We need closures for the front and rear of a wire feeder's sheet case on a welding arm: 400 a year, two per feeder. They sit near welding, so they must not feed a flame.

Datum: case centreline, underside of its 3 mm floor.
- Case outside: 132 mm wide at the floor, 152 from 48 to 114 up, 132 at the top, 162 up. Sheet 1.2 mm.
- Tapping screws 2.9 mm, 6 mm in from the sheet's ends: 20 and 143 up on the side away from the wire; 40 each side of centre in roof and floor.
- Wire bush and cable socket, both M16 with nuts: 38 to either side, 72 up.
- At the front only, the drive plate is held by two M4 screws, 17 off centre on the wire's side, 28 and 139 up. The closure's inner face is 10.5 mm beyond the case's end.

Front and rear differ only in which side the hood's screws are on and in the drive plate's two screws. If one shape carries all the features, a single mould makes all 400. The price is two unused 6.3 mm holes at the rear, and on each closure two ribs with unused pilots on the wire's side.

It is moulded in flame-retardant ABS. A lip reaches 12 mm into the case and locates it; the lip's wall is 2.15 mm at its edge and thickens inward for draft. The panel is 3.5 mm thick, with a border 1 mm proud.

The tapping screws enter sideways to the mould's opening. Cored holes would need slides, so the mould forms eight plain ribs, about 5.5 mm wide, and the 2.3 mm pilots are drilled in a jig. That keeps it a simple two-plate tool.

ABS creeps under a tightened M4 screw. The drive plate's holes are therefore 6.3 mm, to take steel sleeves as long as the panel is thick, and the sleeves carry the clamping load.

The part in build123d (millimetres):

```python
"""Feeder end."""

import math
from functools import cache
from typing import NamedTuple
from build123d import *

PITCH = {2.5: 0.45, 3: 0.5, 4: 0.7, 5: 0.8, 6: 1, 8: 1.25, 10: 1.5, 12: 1.75}
TAP_DRILL = {2.5: 2.05, 3: 2.5, 4: 3.3, 5: 4.2, 6: 5, 8: 6.8, 10: 8.5, 12: 10.2}
CUT = Mode.SUBTRACT


def top(z, x=0, y=0):
    return Plane((x, y, z), (1, 0, 0), (0, 0, 1))


def under(z, x=0, y=0):
    return Plane((x, y, z), (1, 0, 0), (0, 0, -1))


def rear(x, y=0, z=0):
    """Looks toward +x; its sketch axes are y and z."""
    return Plane((x, y, z), (0, 1, 0), (1, 0, 0))


def grid(width, height, x=0.0, y=0.0):
    return tuple((x + i * width / 2, y + j * height / 2) for i, j in ((1, 1), (-1, 1), (-1, -1), (1, -1)))


def rect(x0, y0, x1, y1, r=0):
    return [(x0, y0, r), (x1, y0, r), (x1, y1, r), (x0, y1, r)]


def corners(points):
    """For each corner (x, y) or (x, y, radius): where its arc starts, its middle, where it ends."""
    found = []
    for before, here, after in zip([points[-1], *points], points, [*points[1:], points[0]]):
        p, r = Vector(*here[:2]), here[2] if len(here) > 2 else 0
        a, b = (Vector(*before[:2]) - p).normalized(), (Vector(*after[:2]) - p).normalized()
        half = math.radians(a.get_angle(b)) / 2
        found.append((p + a * (r / math.tan(half)), p + (a + b).normalized() * (r / math.sin(half) - r), p + b * (r / math.tan(half))) if r else (p, p, p))
    return found


def outline(points):
    """A face within corners (x, y) or (x, y, radius)."""
    arcs, edges = corners(points), []
    for (start, middle, end), (following, _, _) in zip(arcs, [*arcs[1:], arcs[0]]):
        if (end - start).length > 1e-6:
            edges.append(Edge.make_three_point_arc(start, middle, end))
        if (following - end).length > 1e-6:
            edges.append(Edge.make_line(end, following))
    return Face(Wire(edges))


def blend(plane, *levels, mode=Mode.ADD, ruled=True):
    """Lofts through (height, corners) on a plane."""
    loft([plane.offset(h) * outline(points) for h, points in levels], ruled=ruled, mode=mode)


def grown(points, by):
    """The corners of an anticlockwise outline, moved outward."""
    moved = []
    for before, here, after in zip([points[-1], *points], points, [*points[1:], points[0]]):
        p = Vector(*here[:2])
        a, b = (p - Vector(*before[:2])).normalized(), (Vector(*after[:2]) - p).normalized()
        q = p + Vector(a.Y + b.Y, -a.X - b.X) * (by / (1 + a.dot(b)))
        moved.append((q.X, q.Y, max(here[2] + math.copysign(1, a.cross(b).Z) * by, 0.5) if len(here) > 2 and here[2] else 0))
    return moved


class Holes(NamedTuple):
    """A pattern of holes in a face. A tapped one is drawn at its major diameter, and drilled three pitches deeper if blind."""

    plane: Plane
    spots: tuple
    d: float
    depth: float
    kind: str = "through"  # through, blind, reamed, flat, tapped, tapped through
    above: float = 0.0  # metal that stands over the face
    fine: float = 0.0  # the pitch of a fine thread

    @property
    def pitch(self):
        return self.fine or PITCH[self.d]

    @property
    def core(self):
        return self.d - self.fine if self.fine else TAP_DRILL[self.d]

    @property
    def drilled(self):
        return self.depth + (3 * self.pitch if self.kind == "tapped" else 0)

    def places(self, lift=0.0):
        return [Location(self.plane) * Pos(x, y, lift) for x, y in self.spots]

    def threads(self):
        return [thread(self.d, self.pitch, p.position, q.position) for p, q in zip(self.places(), self.places(-self.depth))]

    def solids(self):
        r = self.d / 2
        tip = [(self.core / 2, -self.depth), (self.core / 2, -self.drilled)] if self.kind == "tapped" else []
        tool = Solid.revolve(Plane.XZ * outline([(0, self.above), (r, self.above), (r, -self.depth), *tip, (0, -self.drilled)]), 360, Axis.Z)
        return [place * tool for place in self.places()]


def cut(*features):
    """Takes hole patterns and recesses out of the part that is being built."""
    for feature in features:
        add(feature.solids(), mode=CUT)


def thread(d, pitch, start, end, male=False):
    return {"male": male, "d": d, "pitch": pitch, "from": [*start], "to": [*end]}


def cast_piece(casting, *features):
    skin, *rooms = casting
    with BuildPart() as piece:
        add(skin)
        for room in rooms:
            add(room, mode=CUT)
        cut(*features)
    return piece.part


CASE_HALF = 76
CASE_SHEET = 1.2
CASE_FLOOR = 3
END_DEEP = 14
END_WALL = 3.5
END_LIP = 12
CASE_SIDE = [(66, 0), (76, 48), (76, 114), (66, 162)]  # y, z
CASE_SECTION = [(y, z, 3) for y, z in CASE_SIDE] + [(-y, z, 3) for y, z in CASE_SIDE[::-1]]
HINGE_AT = (-62.6, CASE_SIDE[-1][1])
WIRE_Y, WIRE_Z, BUSH_HOLE = -38, 72, 16


def facet(a, b, along):
    """The outside of the case's sheet between two corners, that far from the first."""
    way = Vector(0, b[0] - a[0], b[1] - a[1]).normalized()
    return Plane(Vector(0, *a) + way * along, (1, 0, 0), (0, way.Z, -way.Y))


PANEL_SPOTS = ((-CASE_HALF + 6, 0), (CASE_HALF - 6, 0))
HOOD_HOLES = [Holes(facet(*CASE_SIDE[:2], 20), PANEL_SPOTS, 3.4, CASE_SHEET), Holes(facet(*CASE_SIDE[2:], 30), PANEL_SPOTS, 3.4, CASE_SHEET),
              Holes(top(HINGE_AT[1]), grid(2 * PANEL_SPOTS[1][0], 80), 3.4, CASE_SHEET)]
END_SCREWS = ((17, 28), (17, 139))
FLOOR_END_HOLES = Holes(under(0), grid(2 * CASE_HALF - 12, 80), 3.4, CASE_FLOOR)
END_BORDER = (5, 1)  # width and height of the raised border round the end's panel
END_RIB, END_SLEEVE = (9, 5.4), 6  # the ribs that take the screws, and the sleeves that spare the plastic their load
END_PILOTS = [holes._replace(spots=tuple(p for p in holes.spots if holes.plane.from_local_coords(p).X > 0), d=2.3, depth=holes.depth + END_RIB[0] + 1)
              for holes in (*HOOD_HOLES, *[holes._replace(plane=Plane(Rot(0, 0, 180) * Location(holes.plane))) for holes in HOOD_HOLES[:2]], FLOOR_END_HOLES)]
END_HOLES = [Holes(rear(CASE_HALF + END_DEEP), spots, d, END_WALL)
             for spots, d in ((((WIRE_Y, WIRE_Z), (-WIRE_Y, WIRE_Z)), BUSH_HOLE + 0.3), (END_SCREWS, END_SLEEVE + 0.3))]


@cache
def feeder_end_moulding():
    """As it stands at the rear: its outside, and the room that the mould's core forms."""
    rim = [(y, max(z, CASE_FLOOR - CASE_SHEET), r) for y, z, r in CASE_SECTION]
    lip = grown(rim, -CASE_SHEET - 0.05)
    with BuildPart() as skin:
        blend(rear(CASE_HALF), (0, grown(rim, 0.5)), (6, grown(rim, 0.35)), (END_DEEP + END_BORDER[1], grown(rim, -9)))
        blend(rear(CASE_HALF + END_DEEP), (0, grown(rim, -10 - END_BORDER[0])), (2 * END_BORDER[1], grown(rim, -8 - END_BORDER[0])), mode=CUT)
        blend(rear(CASE_HALF), (0, lip), (-END_LIP, grown(lip, -0.15)))
    with BuildPart() as room:
        blend(rear(CASE_HALF), (-END_LIP, grown(lip, -2.3)), (5.5, grown(lip, -2.55)), (END_DEEP - END_WALL, grown(lip, -7.8)))
        for pilots in END_PILOTS:
            rib = rect(-END_RIB[0], -END_RIB[1] / 2, 0, END_RIB[1] / 2, 1.2)
            for place in pilots.places(END_RIB[0] + 1 - pilots.depth):
                blend(Plane((CASE_HALF, place.position.Y, place.position.Z), pilots.plane.z_dir, (1, 0, 0)), (-END_LIP - 1, grown(rib, -0.1)),
                      (END_DEEP, grown(rib, 0.2)), mode=CUT)
        add([solid for holes in END_HOLES for solid in holes.solids()])
    return skin.part, room.part


result = cast_piece(feeder_end_moulding(), *END_PILOTS)
```
